Needed: the body that carries three planets in the fast stage of a planetary gearbox and passes their torque to the next stage's sun.

Datum: the plane on which the planets' front thrust washers lie.

- Planets: 23.2 mm over the teeth; with their washers they need 9 mm behind the datum.
- Pins: front ends 6.02 mm across, pressed in, at radius 18 mm, 120° apart, placed within 0.012 mm.
- A plate holds the pins' rear ends. It lies 9 mm behind the datum and is fixed by three M3 screws at radius 21 mm, midway between the pins.
- The next stage's sun is pressed in from the front. Its shank is 10.05 mm across, with two flats 8.5 mm apart, and 6 mm long.
- The driving sun, 16 mm over its teeth, ends 1 mm behind the datum.
- Ring gear teeth surround the planets at 56.1 mm diameter, and the part goes in through them. Another carrier ends 7 mm ahead of the datum.
- Peak torque 9 N m, 600 rpm, in grease; 4,000 a year.

The part is a floor with three posts, cut from one piece, and the same floor holds both pins and sun. C45 is enough: at 9 N m each pin carries 9 / (3 × 0.018) = 167 N, half of it in this floor.

A sawn slug is turned to 54 mm, 1.05 mm clear of the ring's teeth. Three windows, 25 mm wide and 9 mm deep, are milled from the rear. They leave 0.9 mm on each side of a planet and meet in the middle, which makes room for the driving sun. What stands between them are three wedge-shaped posts, about 23 mm wide across the screw holes, tapped M3 to 6 mm depth.

The floor is 6 mm thick. That gives the sun's shank its full length and leaves 1 mm to the carrier ahead. The sun's hole is broached through with its two flats.

The model, in CadQuery:

```python
"""First carrier. z = 0 is the floor's front face and z points to the rear; the brief's datum lies at z = 6."""

from math import cos, radians, sin
import cadquery as cq

PITCH = {2: 0.4, 2.5: 0.45, 3: 0.5, 4: 0.7, 5: 0.8, 6: 1}
MODULE = 0.8
SUN_TEETH = 18
PLANET_TEETH = 27
PLANETS = 3
PIN_R = MODULE * (SUN_TEETH + PLANET_TEETH) / 2
PIN_END_D = 6
THRUST_WASHER = (8.1, 14, 0.5)
FAST_FACE = 8
CARRIER_D, WINDOW_W, POST_R = 54, 25, 21
FIRST_CARRIER_AT = 45
FAST_AT = 51
FAST_END = FAST_AT + FAST_FACE + 2 * THRUST_WASHER[2]
FIRST_POST_HOLE = (3, 6, 8)
SHANK_D = 10
SHANK_FLATS = 8.5

PLANET_ANGLES = [360 * k / PLANETS for k in range(PLANETS)]
POST_ANGLES = [a + 180 / PLANETS for a in PLANET_ANGLES]


def polar(r, angles):
    return [(r * cos(radians(a)), r * sin(radians(a))) for a in angles]


PIN_XY, POST_XY = polar(PIN_R, PLANET_ANGLES), polar(POST_R, POST_ANGLES)


def tapped_hole(d, tapped, drilled):
    """A blind thread down from z = 0, with its drill's point."""
    core = d - PITCH[d]
    return (
        cq.Workplane("XZ")
        .polyline([(0, 0), (0, -drilled - 0.3 * core), (core / 2, -drilled), (core / 2, -tapped), (d / 2, -tapped), (d / 2, 0)])
        .close()
        .revolve(360, (0, 0), (0, 1))
    )


def two_flats(height):
    return (
        cq.Workplane("XY")
        .circle(SHANK_D / 2)
        .extrude(height)
        .intersect(cq.Workplane("XY").box(2 * SHANK_D, SHANK_FLATS, 2 * height))
    )


floor, top = FAST_AT - FIRST_CARRIER_AT, FAST_END - FIRST_CARRIER_AT

carrier = cq.Workplane("XY").circle(CARRIER_D / 2).extrude(top).edges("%CIRCLE").chamfer(0.4)

planet_window = (
    cq.Workplane("XY")
    .box(CARRIER_D, WINDOW_W, top - floor, centered=(False, True, False))
    .translate((0, 0, floor))
)
for angle in PLANET_ANGLES:
    carrier = carrier.cut(planet_window.rotate((0, 0, 0), (0, 0, 1), angle))

carrier = carrier.cut(two_flats(floor))
carrier = carrier.cut(cq.Workplane("XY").pushPoints(PIN_XY).circle(PIN_END_D / 2).extrude(floor))

post_hole = tapped_hole(*FIRST_POST_HOLE)
for x, y in POST_XY:
    carrier = carrier.cut(post_hole.translate((x, y, top)))

result = carrier
```
